This is the visible outer side of a serving robot's right upright, from the base to the arch over the trays; guests brush past it and staff wipe it. Heights run along the upright, which leans back 8° from a floor point 29 mm ahead of the drive axle; widths run from the robot's centre plane. A 50 mm deep aluminium tube has its outer face at 227.5 mm. The inner cover, 88 mm deep, ends at 224.7 mm, and its screw wells reach into the tube to 222.7 mm at heights 340, 620, 760 and 968 mm, where 13 mm holes pass through both sides of the tube. The arch's cap ends at 126 mm, 1,129 mm high. At the base, the skirt's top is 164 mm above the floor, with a 2.6 x 18 mm slot 221 mm out and 107 mm behind the axle; a rear shell 245 mm high starts 120 mm behind the axle. The base reaches 250 mm out. 3,000 a year.

I make foot, side and shoulder in one moulding, so that no seam crosses the face people touch. PC-ABS takes knocks better than plain ABS. The outer face lies at 236 mm, inside the base's width, with 3 mm walls and 12 mm edges. Along the upright the shell is only 11 mm deep and opens toward the tube, so it draws straight off its core; the shoulder slopes at 30° and leaves along the same draw.

Four bosses reach into the tube to meet the inner cover's wells, 0.3 mm short of them. The screws therefore pull on the tube and not boss against well. Eight ribs, 5.5 mm high, bear on the tube 12 mm either side of each screw.

The foot runs rearward to the rear shell. It has no screw: a 2 mm hook, 14 mm wide, drops into the skirt's slot. The foot stays 1 mm above the skirt, so differences in height between upright and base don't strain it. At the shoulder a 0.8 mm seam is left to the cap.

CAD program (CadQuery, mm):

```python
"""Right outer cover, drawn with the upright plumb.

The origin is the upright's floor point, 29 ahead of the drive axle; z runs up along the upright, y to the rear and x to the robot's left.
PORTAL leans it into its place on the robot.
"""

import math
import cadquery as cq

WALL = 2.5
THICK_WALL = 3
DRAFT = 1
SLIGHT_DRAFT = 0.6
BOSS_D, BOSS_H, PILOT_D = 6.2, 10, 2.3  # for 2.9 thread-forming screws
RIB_T = 1.4
BASE_W = 500
BASE_L = 530
REAR_R = 130
END_R = 600
WAIST_Z = 164
BASE_TOP = 245
TAB_W = 14
HOOK_X, HOOK_Y, HOOK_T, HOOK_H, FOOT_GAP = 221, 107, 2, 7, 1  # a white cover's foot floats in a slot of the skirt
LEAN, PORTAL_Y = 8, -29
OUTER_X, INNER_X, UPRIGHT_D = 236, 204, 88
EDGE_R = 12
WHITE_DEPTH = 11
KNEE_Z, ARCH_TOP, SHOULDER, KNEE_R = 1069, 1129, 30, 45
CAP_X = 126
ARCH_SEAM = 0.8
HEEL_Z, TOE_Y = 222, -3  # the bevel at the foot of the white cover
COVER_SCREWS = [340, 620, 760, 968]
SADDLE_RIB = 12
CORE_W = 20
CORE_D = 50
FOOT_X = INNER_X + WALL + 1
CORE_X = FOOT_X + CORE_W / 2
JOINT_Z = 600
PORTAL = cq.Location(cq.Vector(0, PORTAL_Y, 0), cq.Vector(1, 0, 0), -LEAN)
SIDES = (1, -1)


def tan(degrees):
    return math.tan(math.radians(degrees))


def sin(degrees):
    return math.sin(math.radians(degrees))


def cos(degrees):
    return math.cos(math.radians(degrees))


def rounded(sketch, points):
    """A polygon drawn on a workplane; a third number rounds that corner."""
    corners = []
    for before, p, after in zip([points[-1], *points], points, [*points[1:], points[0]]):
        here, r = cq.Vector(p[:2]), p[2] if len(p) > 2 else 0
        a, b = (cq.Vector(before[:2]) - here).normalized(), (cq.Vector(after[:2]) - here).normalized()
        half = math.degrees(a.getAngle(b)) / 2
        corners.append((here + a * (r / tan(half)), here + (a + b).normalized() * (r / sin(half) - r), here + b * (r / tan(half))) if r else (here,))
    sketch = sketch.moveTo(corners[0][-1].x, corners[0][-1].y)
    for corner in [*corners[1:], corners[0]]:
        sketch = sketch.lineTo(corner[0].x, corner[0].y)
        if len(corner) > 1:
            sketch = sketch.threePointArc((corner[1].x, corner[1].y), (corner[2].x, corner[2].y))
    return sketch.close()


def shifted(points, d):
    """An anticlockwise polygon moved inward by d, its roundings concentric."""
    out = []
    for before, p, after in zip([points[-1], *points], points, [*points[1:], points[0]]):
        a = (cq.Vector(p[:2]) - cq.Vector(before[:2])).normalized()
        b = (cq.Vector(after[:2]) - cq.Vector(p[:2])).normalized()
        q = cq.Vector(p[:2]) + cq.Vector(-a.y - b.y, a.x + b.x) * (d / (1 + a.dot(b)))
        out.append((q.x, q.y, p[2] - d * math.copysign(1, a.cross(b).z)))
    return out


def symmetric(half):
    return [*half, *[(-p[0], *p[1:]) for p in half[::-1]]]


def block(x0, x1, y0, y1, z0, z1):
    return cq.Workplane("XY").box(x1 - x0, y1 - y0, z1 - z0, centered=False).translate((x0, y0, z0))


def plumb(body):
    """A body drawn in its place on the robot, brought to the plumb upright."""
    return cq.Workplane(obj=body.val().moved(PORTAL.inverse))


def turned(z, profile):
    """A half section (depth, radius) revolved about the axis of the cover screw at height z."""
    return (
        cq.Workplane("XZ", origin=(COVER_BOSS_X, 0, z))
        .polyline(profile)
        .close()
        .revolve(360, (0, 0, 0), (1, 0, 0))
    )


def boss(z, height=BOSS_H):
    """A screw boss, rooted in the wall."""
    return turned(z, [(0, 0), (height + 1, 0), (height + 1, BOSS_D / 2 + (height + 1) * tan(DRAFT)), (0, BOSS_D / 2)])


def pilot(z, depth=BOSS_H + 0.5):
    """The cored hole of a boss, with its lead-in."""
    return turned(z, [(0, 0), (depth, 0), (depth, PILOT_D / 2 - depth * tan(SLIGHT_DRAFT)), (0.5, PILOT_D / 2), (0, PILOT_D / 2 + 0.4)])


CORNER_Y = BASE_L / 2 - END_R + math.sqrt((END_R - REAR_R) ** 2 - (BASE_W / 2 - REAR_R) ** 2)


def portal_y(depth, z):
    """Where a line of the upright, depth behind its middle, passes height z."""
    return PORTAL_Y + depth / cos(LEAN) + z * tan(LEAN)


def foot_outline(inset=0):
    """The white cover from the side: upright, bevelled heel and the band that runs rearward."""
    front, rear, top, low = -UPRIGHT_D / 2, UPRIGHT_D / 2, 700, WAIST_Z - 40
    heel = portal_y(front, HEEL_Z)
    toe = heel + (TOE_Y - heel) * (HEEL_Z - low) / (HEEL_Z - WAIST_Z)
    points = [
        (portal_y(front, top), top, 20),
        (heel, HEEL_Z, 20),
        (toe, low, 20),
        (CORNER_Y + 50, low, 20),
        (CORNER_Y + 50, BASE_TOP, 20),
        (portal_y(rear, BASE_TOP), BASE_TOP, 2),
        (portal_y(rear, top), top, 20),
    ]
    return rounded(cq.Workplane("YZ", origin=(INNER_X, 0, 0)), shifted(points, inset))


SHOULDER_X = OUTER_X - (ARCH_TOP - KNEE_Z) / tan(SHOULDER)
COVER_BOSS_X = OUTER_X - THICK_WALL - BOSS_H
COVER_RIBS = [z + s * SADDLE_RIB for z in COVER_SCREWS for s in SIDES]


def arch_outline(inset=0):
    points = symmetric([(OUTER_X, 0, 20), (OUTER_X, KNEE_Z, KNEE_R), (SHOULDER_X, ARCH_TOP, KNEE_R)])
    return rounded(cq.Workplane("XZ"), shifted(points, inset))


def arch_body(wall=0):
    return (
        arch_outline(wall)
        .extrude(UPRIGHT_D / 2 - wall, both=True)
        .faces("<Y or >Y")
        .edges()
        .fillet(EDGE_R - wall)
    )


def inside_white():
    """All that lies inside the seam between the white and the dark covers."""
    return arch_outline(WHITE_DEPTH).extrude(300, both=True)


def side_body(wall=0):
    foot = foot_outline(wall).extrude(OUTER_X - wall - INNER_X).faces(">X").edges().fillet(EDGE_R - wall)
    lower = plumb(foot).intersect(block(0, BASE_W, -100, 300, 0, JOINT_Z))
    upper = arch_body(wall).intersect(block(CAP_X - 20, BASE_W, -100, 100, JOINT_Z, ARCH_TOP + 10))
    return lower.union(upper)


def hook_room(start, thickness=0):
    """The room under the foot's hook from x = start outward; it widens toward its root."""
    root = OUTER_X - 1
    near, far = [TAB_W / 2 + (x - HOOK_X) * tan(2 * DRAFT) for x in (start, root)]
    return (
        cq.Workplane("XY", origin=(0, HOOK_Y, WAIST_Z + FOOT_GAP - HOOK_H))
        .polyline([(start, -near), (root, -far), (root, far), (start, near)])
        .close()
        .extrude(HOOK_H + thickness)
    )


def foot_hook():
    x0, x1, root, z = HOOK_X - HOOK_T / 2, HOOK_X + HOOK_T / 2, OUTER_X - THICK_WALL, WAIST_Z + FOOT_GAP
    fall = (root - x0) * tan(SLIGHT_DRAFT)
    section = [(OUTER_X, z), (OUTER_X, z + HOOK_T), (x0, z + HOOK_T - 2 * fall, 2), (x0, z - HOOK_H, 0.8), (x1, z - HOOK_H), (x1, z - fall), (root, z)]
    return rounded(cq.Workplane("XZ"), section).extrude(-BASE_L).intersect(hook_room(x0 - 1, HOOK_T))


def cover_ribs():
    """Ribs across the cover, rising inward from its wall."""
    height = OUTER_X - THICK_WALL - CORE_X - CORE_W / 2  # they bear on the core
    return (
        cq.Workplane("ZY", origin=(OUTER_X - THICK_WALL + 0.5, 0, 0))
        .pushPoints([(z, 0) for z in COVER_RIBS])
        .rect(RIB_T, CORE_D - 6)
        .extrude(height + 0.5, taper=DRAFT)
    )


def make_left_outer_cover():
    cover = (
        side_body()
        .cut(side_body(THICK_WALL))
        .cut(inside_white())
        .intersect(plumb(block(CAP_X + ARCH_SEAM, BASE_W, -100, 300, WAIST_Z + FOOT_GAP, 1400)))
        .cut(plumb(block(0, BASE_W, CORNER_Y, 400, 0, BASE_TOP + 10)))
        .union(plumb(foot_hook()))
    )
    for z in COVER_SCREWS:
        cover = cover.union(boss(z)).cut(pilot(z))
    return cover.union(cover_ribs())


result = make_left_outer_cover().mirror("YZ")
```
